A delivery robot's welded steel chassis needs a cross wall between its front castors and its battery bay. Heights count from the ground, x from the middle, mm.
- It fills the height from the floor plate, z = 35, to the castors' bridge, z = 100.
- Behind it, uprights end against its rear face at |x| = 115.75 to 118.75 and 161.25 to 167.25.
- Two castors swivel at x = ±78, 59 ahead of that rear face. Their wheels are 75 in diameter and 25 wide, trail by 25, and swing through the wall's plane.
- The castors push the bridge up with 550 N in all. Above the bridge the inner uprights run on to 62 ahead of the wall's rear face; they are welded to the bridge and take the lever of this push.
- The battery drawer's tongue, 28 wide and 2 thick, slides in along the floor at x = 0 and must be held down there.
- Yearly need: 1,000.

This wall ties uprights, floor and bridge together, and must still let two castor wheels swing through. A flat laser-cut plate of 3 mm S235 does that and welds to all its neighbours.

It is 344.5 mm wide, 5 mm past the outermost uprights, which leaves room for a weld there. Each castor gets an opening 72 mm wide and up to z = 66. The swinging wheel needs about 58 mm of width and reaches z = 59 in the plate's front face, so some 7 mm stays free at each side and above.

The strip left over each opening is 34 mm deep. With 275 N in the middle of 72 mm it bends with 5 N m, or about 9 MPa, so the openings cost little strength.

A notch 29 mm wide and 2.6 mm high takes the drawer's tongue with 0.5 mm at each side and 0.6 mm above, and keeps it from lifting. Two 16 mm tabs at x = ±145 locate the plate in the floor before welding.

The part in build123d (millimetres):

```python
"""Bulkhead. Drawn flat: y is the height above the ground; the rear face lies on z = 0 and the front face on z = 3. The battery tray's tongue goes into the notch in its middle."""

from build123d import *

FLOOR_Z = 32
SHEET = 3
PLATE = 6
FLOOR_TOP = FLOOR_Z + SHEET
BOGIE_X, BOGIE_W = 140, 40  # each carries a drive wheel and a rear castor
BOGIE_GAP = 1.25  # a bush's flange and its end play
OUTER_WEB_X = BOGIE_X + BOGIE_W / 2 + BOGIE_GAP
CASTOR_H = 100
FRONT_CASTOR = (78, -187)
TRAY_T = 2
TONGUE_W = 28


def mirrored(half):
    """A whole outline from its half on the +x side."""
    return half + [(-p[0], *p[1:]) for p in reversed(half) if p[0]]


def outline(corners):
    """A face through corners (u, v) or (u, v, radius)."""
    if sum(a[0] * b[1] - a[1] * b[0] for a, b in zip(corners, corners[1:] + corners[:1])) < 0:
        corners = corners[::-1]
    with BuildSketch() as sketch:
        Polygon(*[c[:2] for c in corners], align=None)
        for c in corners:
            if len(c) > 2:
                fillet(sketch.vertices().sort_by_distance((c[0], c[1], 0))[0], c[2])
    return sketch.face()


BULKHEAD_TAB, BULKHEAD_TABS = 16, (-145, 145)
TAB_DEPTH = SHEET - 0.5

end, x, notch, high = OUTER_WEB_X + PLATE + 5, FRONT_CASTOR[0], TONGUE_W / 2 + 0.5, FLOOR_TOP + TRAY_T + 0.6
with BuildPart() as plate:
    with BuildSketch():
        add(outline(mirrored([(notch, high), (notch, FLOOR_TOP), (x - 36, FLOOR_TOP), (x - 36, 66, 12), (x + 36, 66, 12), (x + 36, FLOOR_TOP), (end, FLOOR_TOP), (end, CASTOR_H, 3)])))
        with Locations(*[(x, FLOOR_TOP) for x in BULKHEAD_TABS]):
            Rectangle(BULKHEAD_TAB, 2 * TAB_DEPTH)
    extrude(amount=SHEET)

result = plate.part
```
